This lid closes a small servo's gear room and carries the servo in the aircraft. Millimetres; z from the servo's underside, x from its middle.
- Meets the body at z 16.4, round a rim 21.2 x 10.2 and 0.6 high, its corners cut away to a radius of 1.4 round each case screw.
- Mounts on its underside with two 2 mm screws 28 apart, over a 23.5 x 12.5 opening.
- Output at x 5.65: wheel 9.7 across to z 22.95; shaft 4.8; bush 5.5 x 1.6 from z 25.25, pushed in from below.
- Gear pin 1 mm at x -0.2, top z 26.7; its wheel is 9.7 across to z 19.6, its pinion 3.22 to z 23.8.
- A 1.25 pin on the output wheel, radius 3.25, top z 25.0, must stop 90 degrees either side of +x, at 0.137 N m.
- Four 1.2 thread-forming screws at ±10.1, ±4.55, tips z 20.7.
- Label 6.2 x 10.6 at x -6.7.
- Horn turns above z 29.4.
- 100,000 a year; no side cores.

A single PC-ABS moulding does the jobs of lid, mounting plate, upper bearing seat and end stop. Its rooms and seats open downward and the label's recess upward, so a two-plate mould makes it.

The output bearing and the pin's end sit higher than the wheels need, so only two turrets rise to z 27.4 and the rest of the lid stops at 23.4. The bush presses into a 5.44 seat against a 0.55 lip. A small cap over the gear pin's blind seat makes its roof 0.95 thick.

The stop pin swings in one half of the large turret and lands in two half-round seats. It pushes with 137 / 3.25 = 42 N over 1.8 x 1.1, about 21 MPa. The other half of the turret backs both seats, solid but for two cored slots.

The tabs are 2.2 thick, with 2.2 holes that open outward through slots. The screws get 0.95 pilots, 4.9 deep, for the 4.3 of screw that enters. The label lies in a 0.1 recess.

The model, in build123d:

```python
"""Top case."""

from build123d import *

CASE_L, CASE_W, CORNER_R = 23.2, 12.2, 1.0
WALL, LOWER_WALL, DRAFT = 1.0, 1.15, 0.6
UPPER_SEAM = 16.4
LID_TOP = 23.4
EDGE_R, BEVEL = 0.2, 1.0
ROOM_R = 0.3  # rounds the edges of the gear room's ceiling
TAB_SPAN, TAB_T, TAB_R = 32.4, 2.2, 0.8
MOUNT_PITCH, MOUNT_D, MOUNT_SLOT = 28, 2.2, 1.5  # the mounting pattern of 9 g servos
TURRET_D, SMALL_TURRET_D, TURRET_TOP, TURRET_R = 11.7, 5.7, 27.4, 0.4
CAP_D, CAP_H = 2.7, 0.45
LABEL_X, LABEL_L, LABEL_W, LABEL_T, LABEL_R = -6.7, 6.2, 10.6, 0.1, 0.6
FIT = 0.05  # extra play round the bush's way in and over the output wheel
CEILING = 22.1
DECK_TOP = 15.7
SCREW_X, SCREW_Y, BOSS_R, LID_BOSS_R = 10.1, 4.55, 1.6, 1.4
SCREW_CLEAR, SCREW_PILOT, PILOT_DEPTH = 1.3, 0.95, 4.9
SCREWS = [(i * SCREW_X, j * SCREW_Y) for i in (-1, 1) for j in (-1, 1)]
MODULE = 0.3
PINION_TEETH = 8
WHEEL_TEETH = 31
CENTRES = MODULE * (PINION_TEETH + WHEEL_TEETH) / 2
OUTPUT_X = 5.65
PIN_X = OUTPUT_X - CENTRES
END_PLAY = 0.2
LEAD_IN = 0.1
GEAR_PIN_D = 1.0
GEAR_PIN_L = 14
GEAR_PIN_Z = 12.7
PIN_PAD_Z = 24.0
WHEEL_FACE = 1.0
WHEEL_GAP = 0.35
NOSE_L = 0.2
WHEEL_A_Z, WHEEL_B_Z, WHEEL_C_Z, OUTPUT_Z = [DECK_TOP + NOSE_L + k * (WHEEL_FACE + WHEEL_GAP) for k in range(4)]
WHEEL_ROOM_D, PINION_ROOM_D = 10.15, 3.7
OUTPUT_FACE = 3.0
BUSH_D = 5.5
BUSH_L = 1.6
BUSH_Z = 25.25
BUSH_TIGHT = 0.06
SHAFT_HOLE_D = 5.0
STOP_D = 1.25
STOP_R = 3.25
STOP_PAD_Z = OUTPUT_Z + OUTPUT_FACE + END_PLAY + FIT  # underside of the lid's stop sector
STOP_ROOM_D = 9.5
STOP_CORE_W, STOP_CORE_R, STOP_CORE_FROM, STOP_CORE_ARC = 1.2, 4.3, 122, 20  # two slots core that sector out
UP = (Align.CENTER, Align.CENTER, Align.MIN)
DOWN = (Align.CENTER, Align.CENTER, Align.MAX)


def level(z):
    return Plane.XY.offset(z)


def inside_plan(wall=LOWER_WALL, boss=BOSS_R):
    """The room between the walls and the four screw bosses."""
    with BuildSketch(mode=Mode.PRIVATE) as plan:
        Rectangle(CASE_L - 2 * wall, CASE_W - 2 * wall)
        with GridLocations(2 * (SCREW_X + boss), 2 * (SCREW_Y + boss), 2, 2):
            RectangleRounded(4 * boss, 4 * boss, boss, mode=Mode.SUBTRACT)
    return plan.sketch


def drafted(plan, start, end, end_radius=0):
    """A prism on the plan from height start to end, narrowing by the mould's draft."""
    with BuildPart(mode=Mode.PRIVATE) as prism:
        with BuildSketch(level(start)):
            add(plan)
        extrude(amount=end - start)
        draft(prism.faces().sort_by(Axis.Z)[1:-1], Plane((0, 0, start), z_dir=(0, 0, end - start)), DRAFT)
        if end_radius:
            fillet(prism.edges().group_by(Axis.Z)[-1 if end > start else 0], end_radius)
    return prism.part


def turrets():
    """The large turret over the output gear, blended into the small one over the last pinion."""
    with BuildPart(mode=Mode.PRIVATE) as part:
        with BuildSketch(level(CEILING)) as plan:
            with Locations((OUTPUT_X, 0)):
                Circle(TURRET_D / 2)
            with Locations((PIN_X, 0)):
                Circle(SMALL_TURRET_D / 2)
                Rectangle(OUTPUT_X - PIN_X, SMALL_TURRET_D, align=(Align.MIN, Align.CENTER))
            fillet([v for v in plan.vertices() if v.X > PIN_X + 0.1 and abs(v.Y) > 1], TURRET_R)
        extrude(amount=TURRET_TOP - CEILING)
        draft(part.faces().sort_by(Axis.Z)[1:-1], level(LID_TOP), DRAFT)
        fillet(part.edges().group_by(Axis.Z)[-1], TURRET_R)
    return part.part


def tabs():
    """One plate for both mounting tabs, flush with the lid's sides."""
    with BuildPart(mode=Mode.PRIVATE) as plate:
        with BuildSketch(level(UPPER_SEAM)):
            RectangleRounded(TAB_SPAN, CASE_W, TAB_R)
        extrude(amount=TAB_T, taper=DRAFT)
        fillet(plate.edges().group_by(Axis.Z)[-1], EDGE_R)
    return plate.part


with BuildPart() as lid:
    with BuildSketch(level(UPPER_SEAM)):
        RectangleRounded(CASE_L, CASE_W, CORNER_R)
    extrude(amount=LID_TOP - UPPER_SEAM, taper=DRAFT)
    with Locations(Location((-CASE_L / 2, 0, LID_TOP), (0, 45, 0))):
        Box(BEVEL * 1.5, 2 * CASE_W, BEVEL * 1.5, mode=Mode.SUBTRACT)
    fillet(lid.edges().filter_by_position(Axis.Z, LID_TOP - 2 * BEVEL, LID_TOP + EDGE_R), EDGE_R)
    # Mounting tabs
    add(tabs())
    with GridLocations(MOUNT_PITCH, 0, 2, 1), Locations((0, 0, UPPER_SEAM + TAB_T)):
        CounterSinkHole(MOUNT_D / 2, MOUNT_D / 2 + EDGE_R, TAB_T, 90)
    with BuildSketch(level(UPPER_SEAM + TAB_T)):
        with GridLocations(TAB_SPAN, 0, 2, 1):
            Rectangle(TAB_SPAN - MOUNT_PITCH, MOUNT_SLOT)
    extrude(amount=-TAB_T, taper=DRAFT, mode=Mode.SUBTRACT)
    # Turrets, the cap over the gear pin, and the label's recess
    add(turrets())
    with Locations((PIN_X, 0, TURRET_TOP)):
        Cylinder(CAP_D / 2, CAP_H, align=UP)
    fillet(lid.edges().group_by(Axis.Z)[-1], EDGE_R)
    with BuildSketch(Plane((LABEL_X, 0, LID_TOP))):
        RectangleRounded(LABEL_L + EDGE_R, LABEL_W + EDGE_R, LABEL_R + EDGE_R / 2)
    extrude(amount=-LABEL_T, mode=Mode.SUBTRACT)
    # Gear room
    add(drafted(inside_plan(WALL, LID_BOSS_R), UPPER_SEAM, CEILING, ROOM_R), mode=Mode.SUBTRACT)
    with Locations(Location((WALL - CASE_L / 2, 0, CEILING), (0, 45, 0))):
        Box(BEVEL * 0.7, CASE_W - 2 * WALL, BEVEL * 0.7)
    with BuildSketch(mode=Mode.PRIVATE) as wheel_room:
        with Locations((OUTPUT_X, 0)):
            Circle(WHEEL_ROOM_D / 2)
    add(drafted(wheel_room.sketch, UPPER_SEAM, STOP_PAD_Z, EDGE_R), mode=Mode.SUBTRACT)
    # The stop pin swings in one half of the turret, under the bush's boss, and lands in a half-round seat at each end.
    # The other half backs both seats, solid but for two cored slots
    with BuildSketch(Plane((OUTPUT_X, 0, STOP_PAD_Z))):
        Circle(STOP_ROOM_D / 2)
        with Locations((-LEAD_IN, 0)):
            Rectangle(STOP_ROOM_D, STOP_ROOM_D, align=(Align.MIN, Align.CENTER), mode=Mode.INTERSECT)
    extrude(amount=TURRET_TOP - WALL - STOP_PAD_Z, taper=DRAFT, mode=Mode.SUBTRACT)
    with BuildSketch(Plane((OUTPUT_X, 0, TURRET_TOP - WALL))):
        Circle(BUSH_D / 2 + WALL)
    extrude(amount=BUSH_Z + WALL - TURRET_TOP, taper=DRAFT)
    with BuildSketch(Plane((OUTPUT_X, 0, STOP_PAD_Z))):
        for j in (-1, 1):
            with BuildLine(mode=Mode.PRIVATE) as middle:
                CenterArc((0, 0), STOP_CORE_R, j * STOP_CORE_FROM, j * STOP_CORE_ARC)
            SlotArc(middle.edge(), STOP_CORE_W)
    extrude(amount=TURRET_TOP - WALL - STOP_PAD_Z, taper=DRAFT, mode=Mode.SUBTRACT)
    with Locations((OUTPUT_X, 0, BUSH_Z)):
        Cylinder(BUSH_D / 2 + FIT, BUSH_Z - STOP_PAD_Z, align=DOWN, mode=Mode.SUBTRACT)
        with GridLocations(0, 2 * STOP_R, 1, 2):
            Cylinder(STOP_D / 2, BUSH_Z - STOP_PAD_Z, align=DOWN, mode=Mode.SUBTRACT)
    with BuildSketch(Plane((PIN_X, 0, CEILING))):
        Circle(PINION_ROOM_D / 2)
    extrude(amount=PIN_PAD_Z - CEILING, taper=DRAFT, mode=Mode.SUBTRACT)
    # Seats of bush and gear pin, and the screws' pilot holes
    with Locations(Location((OUTPUT_X, 0, BUSH_Z), (180, 0, 0))):
        CounterSinkHole((BUSH_D - BUSH_TIGHT) / 2, BUSH_D / 2 + FIT, BUSH_L, 60)
        Hole(SHAFT_HOLE_D / 2, TURRET_TOP - BUSH_Z)
    with Locations(Location((PIN_X, 0, PIN_PAD_Z), (180, 0, 0))):
        CounterSinkHole(GEAR_PIN_D / 2, GEAR_PIN_D / 2 + EDGE_R, GEAR_PIN_Z + GEAR_PIN_L + END_PLAY - PIN_PAD_Z, 60)
    with Locations(*[Location((x, y, UPPER_SEAM), (180, 0, 0)) for x, y in SCREWS]):
        CounterSinkHole(SCREW_PILOT / 2, SCREW_CLEAR / 2, PILOT_DEPTH, 60)

result = lid.part
```
